One part has to pass current, gas and welding wire from a torch cable to a plug-in copper neck. Positions are from the clamp's middle, forward positive.

At the back, the cable's end has an M12 thread, 15 mm long, and a 17 mm hexagon. At the front, the neck is 13 mm outside and 8 mm inside; it enters to -36 and seals there on a 9 × 2 mm O-ring. A cone-point M5 screw at -24 must fix the neck from the side.

The surrounding insulator has a 22 mm bore from -54 forward. From -62 to -54 it has a slot 17.04 mm wide and 22.2 mm long, which stops and clocks this part. A 7 mm hole in its side at -24, square to the slot's long sides, lets the neck's screw and its key through. The front must end by -4, and the cable joint lies at -72.

Carry 250 A, with argon at 0.1 bar round a 3.2 mm wire liner. The cable is changed with hand spanners. Supply 2,000 a year.

Current, threads and a seal in one small piece point to brass. C360 turns and taps cleanly and conducts well enough at this section.

The core runs from -72 to -4 and is 22.05 mm across, a light press in the insulator. Two flats, 17 mm apart, reach forward to -54. They pass through the insulator's slot, and the full diameter beyond them meets its shoulder. The last 10 mm stays outside for a spanner that holds against the cable's hexagon.

The M12 thread is 18 mm deep. Round it, at the flats, about 220 mm² of brass remains, or 1.1 A/mm². The front bore is 13.1 mm, deep enough to give the O-ring 1.6 mm behind the neck. Between them an 8 mm bore leaves 42 mm² for gas round the liner.

A tapped M5 side hole, square to the flats and so in line with the insulator's, takes the screw that presses the neck against the bore. Current crosses that contact, so its heating needs a test.

CAD program (FreeCAD, mm):

```python
"""Torch core."""

import math
import FreeCAD as App
import Part
from FreeCAD import Vector

LEAD = 0.5
GLAND = 1.6
PITCH = {3: 0.5, 4: 0.7, 5: 0.8, 6: 1, 8: 1.25, 10: 1.5, 12: 1.75, 20: 1}

CORE_D = 22
CORE_BACK = -72
CORE_FRONT = -4
CORE_FLATS = 17
CORE_SHOULDER = -54
KEY_SCREW_M = 5
NECK_KEY_Z = -24
NECK_D = 13
NECK_START = -36


def drill_point(d):
    return d / 2 * math.tan(math.radians(20))


def tapped(point, direction, m, length):
    """The space of a tapped hole that runs from the point in the direction."""
    pitch = PITCH[m]
    d, depth = round(m - pitch + 0.01, 1), length + 2 * pitch
    thread = Part.makeCylinder(m / 2, length, point, direction)
    drill = Part.makeCylinder(d / 2, depth, point, direction)
    tip = Part.makeCone(d / 2, 0, drill_point(d), point + direction * depth, direction)
    return thread.fuse(drill).fuse(tip).removeSplitter()


def make_torch_core():
    # leads current, gas and wire from the cable to the neck, which plugs into it
    radius = (CORE_D + 0.05) / 2
    socket_r = (NECK_D + 0.1) / 2
    socket_z = NECK_START - GLAND
    core = Part.makeCylinder(radius, CORE_FRONT - CORE_BACK, Vector(0, 0, CORE_BACK))
    core = core.cut(Part.makeCylinder(4, CORE_FRONT - CORE_BACK, Vector(0, 0, CORE_BACK)))
    core = core.cut(Part.makeCylinder(socket_r, CORE_FRONT - socket_z, Vector(0, 0, socket_z)))

    # square edges are chamfered, all but the inner corner at the socket's floor
    edges = [
        e for e in core.Edges
        if isinstance(e.Curve, Part.Circle)
        and not (abs(e.Curve.Radius - socket_r) < 1e-4 and abs(e.Curve.Center.z - socket_z) < 1e-4)
    ]
    core = core.makeChamfer(LEAD, edges)

    # flats for the spanner that holds against the cable's
    for x in (CORE_FLATS / 2, -CORE_FLATS / 2 - 3):
        core = core.cut(Part.makeBox(3, 28, CORE_SHOULDER - CORE_BACK + 6, Vector(x, -14, CORE_BACK - 6)))

    core = core.cut(tapped(Vector(0, 0, CORE_BACK), Vector(0, 0, 1), 12, 18))
    core = core.cut(tapped(Vector(-CORE_D / 2 - 1, 0, NECK_KEY_Z), Vector(1, 0, 0), KEY_SCREW_M, 8))
    return core.removeSplitter()


result = make_torch_core()
Part.show(result)
```
